The motor shaft of a rotary gripper: it turns the head, and a 4 mm tie rod slides 8 mm inside it. Heights are from the lower bearing's underside.

Bearings 8 × 16 × 5 sit at 0 and 27.3. The lower one takes 132 N downward from the shaft; the upper floats. The rotor parts have a 10 mm bore and fill 9.5 to 25.5. The head's 8 mm clamp bore reaches from −12 to 0, and a 2 mm pin in it, at −10.6, sets its angle; the pin's tip is 2.3 from the axis. The code wheel, for an 8 mm D-shaft with its flat 3.5 from the axis, sits from 34.9 to 38.8. Nothing may pass 39.5. Jaw angle and encoder index must agree in every unit. The tie rod needs one bush, 4 × 5.5 × 4, near the head; its top end may be 0.1 off axis. For service, a 1.5 mm pin must lock rod and shaft together at −3.5. Torque 0.3 N m. 1,500 a year.

Rotor and bearings must run true to each other, so the shaft is turned and drilled from both ends, and all its journals are then ground in one holding. I choose stainless 303, which turns well and needs no coating inside the bore.

The middle is 9.98 mm for bonding the rotor, with a 12 mm collar that sets its height. Where this step ends, a shoulder presses on the lower bearing's inner ring and carries the 132 N. The bearing seats are 8.006 mm, a light press.

The bore is 4.6 mm. It leaves 0.3 mm round the tie rod, so the rod can follow its off-axis end. Only the bush guides it, in a 5.5 mm seat at the head end, where the tip of the head's pin keeps it from falling out.

A keyway for that pin and the flat for the code wheel are milled in one holding, which ties the index to the jaws. A 1.6 mm cross hole takes the service pin.

CAD program (CadQuery, mm):

```python
"""Hollow shaft. It is built upward from its head end at z = 0, which lies 11.7 below the lower bearing's underside.
The Z_ constants count from the jaws' finger face, 37.5 below that underside."""

import cadquery as cq

LEAD_IN = 0.3                                   # chamfer on bores, spigots and shaft ends
PLAY = 0.04                                     # running and locating fits, taken off the shaft
BOND = 0.02                                     # play of a bonded seat
PLATE_T = 2.5
REGISTER_H = 1
TIE_ROD_BUSH = (5.5, 4)
HOLD_HOLE, Z_HOLD_HOLE = 1.6, 34                # a pin through shaft and tie rod holds both while the head is screwed on or off
MOTOR_PILOT_H = 2
MAIN_BEARING = (8, 16, 5, 10.6)                 # 688: bore, outside, width, inner ring
LOWER_BELL_H = 5.5
STACK_H = 20
UPPER_BELL_H = 7.5
BELL_LID = 1.5
ENCODER_PILOT = (39.2, 0.5)
ROTOR_BORE = 10
ROTOR_CUP_H = 7
ROTOR_MAGNET_H = 2
SHAFT_BORE, COLLAR_D, COLLAR_H, BEARING_GRIP, BUSH_SEAT_H = 4.6, 12, 2, 0.006, 6.6
KEYWAY_L, DISC_FLAT = 2.5, 3.5
WAVE_WASHER = (12, 15.8, 0.7)
DISC_T = 0.3
DISC_Z = 3.6
DISC_GAP = 0.4
HEAD_GAP = 22                                   # guide body to bottom plate
GUIDE_H = 12
GUIDE_Z = 2
HUB_FLOOR = 11.5
KEY_D = 2
Z_BLOCK = GUIDE_Z + GUIDE_H
Z_BOTTOM = Z_BLOCK + HEAD_GAP
Z_HOUSING = Z_BOTTOM + PLATE_T
Z_MOTOR = Z_HOUSING + REGISTER_H
Z_STATOR = Z_MOTOR + LOWER_BELL_H
Z_UPPER_BELL = Z_STATOR + STACK_H
ENCODER_FLOOR = UPPER_BELL_H - ENCODER_PILOT[1]
Z_ENCODER = Z_UPPER_BELL + ENCODER_FLOOR
Z_LOWER_BEARING = Z_MOTOR - MOTOR_PILOT_H
Z_UPPER_BEARING = Z_ENCODER - BELL_LID - WAVE_WASHER[2] - MAIN_BEARING[2]
Z_ROTOR = Z_STATOR + STACK_H / 2 - ROTOR_MAGNET_H / 2 - ROTOR_CUP_H
Z_SHAFT = Z_BLOCK + HUB_FLOOR + 0.3
Z_DISC = Z_ENCODER + DISC_GAP
DISC_HUB_H = DISC_Z + DISC_T
Z_SHAFT_END = Z_DISC + DISC_HUB_H
SHAFT_L = Z_SHAFT_END - Z_SHAFT

seat, width = (MAIN_BEARING[0] + BEARING_GRIP) / 2, MAIN_BEARING[2]
collar = Z_ROTOR - Z_SHAFT
lower, upper = Z_LOWER_BEARING - Z_SHAFT, Z_UPPER_BEARING - Z_SHAFT
spigot = (MAIN_BEARING[0] - PLAY / 2) / 2
rotor_seat = (ROTOR_BORE - BOND) / 2
bore, bush = SHAFT_BORE / 2, TIE_ROD_BUSH[0] / 2

# half section: radius, height
profile = [
    (bush + 0.2, 0),
    (spigot - LEAD_IN, 0),
    (spigot, LEAD_IN),
    (spigot, lower),
    (seat, lower),
    (seat, lower + width),
    (rotor_seat, lower + width),
    (rotor_seat, collar - COLLAR_H),
    (COLLAR_D / 2, collar - COLLAR_H),
    (COLLAR_D / 2, collar),
    (rotor_seat, collar),
    (rotor_seat, upper),
    (seat, upper),
    (seat, upper + width),
    (spigot, upper + width),
    (spigot, SHAFT_L - LEAD_IN),
    (spigot - LEAD_IN, SHAFT_L),
    (bore + LEAD_IN, SHAFT_L),
    (bore, SHAFT_L - LEAD_IN),
    (bore, BUSH_SEAT_H),
    (bush, BUSH_SEAT_H),
    (bush, 0.2),
]
shaft = cq.Workplane("XZ").polyline(profile).close().revolve(360, (0, 0), (0, 1))

# keyway on the -y side, open at the shaft's end
keyway = cq.Workplane("XZ").slot2D(2 * KEYWAY_L, KEY_D + PLAY, 90).extrude(COLLAR_D)

# the code wheel stops where this flat ends
flat = (
    cq.Workplane("XY", origin=(0, -DISC_FLAT, SHAFT_L - DISC_HUB_H))
    .rect(COLLAR_D, 2 * DISC_FLAT)
    .extrude(DISC_HUB_H)
    .translate((0, -DISC_FLAT, 0))
)

hold_hole = (
    cq.Workplane("YZ", origin=(0, 0, Z_HOLD_HOLE - Z_SHAFT))
    .circle(HOLD_HOLE / 2)
    .extrude(COLLAR_D / 2, both=True)
)

result = shaft.cut(keyway).cut(flat).cut(hold_hole)
```
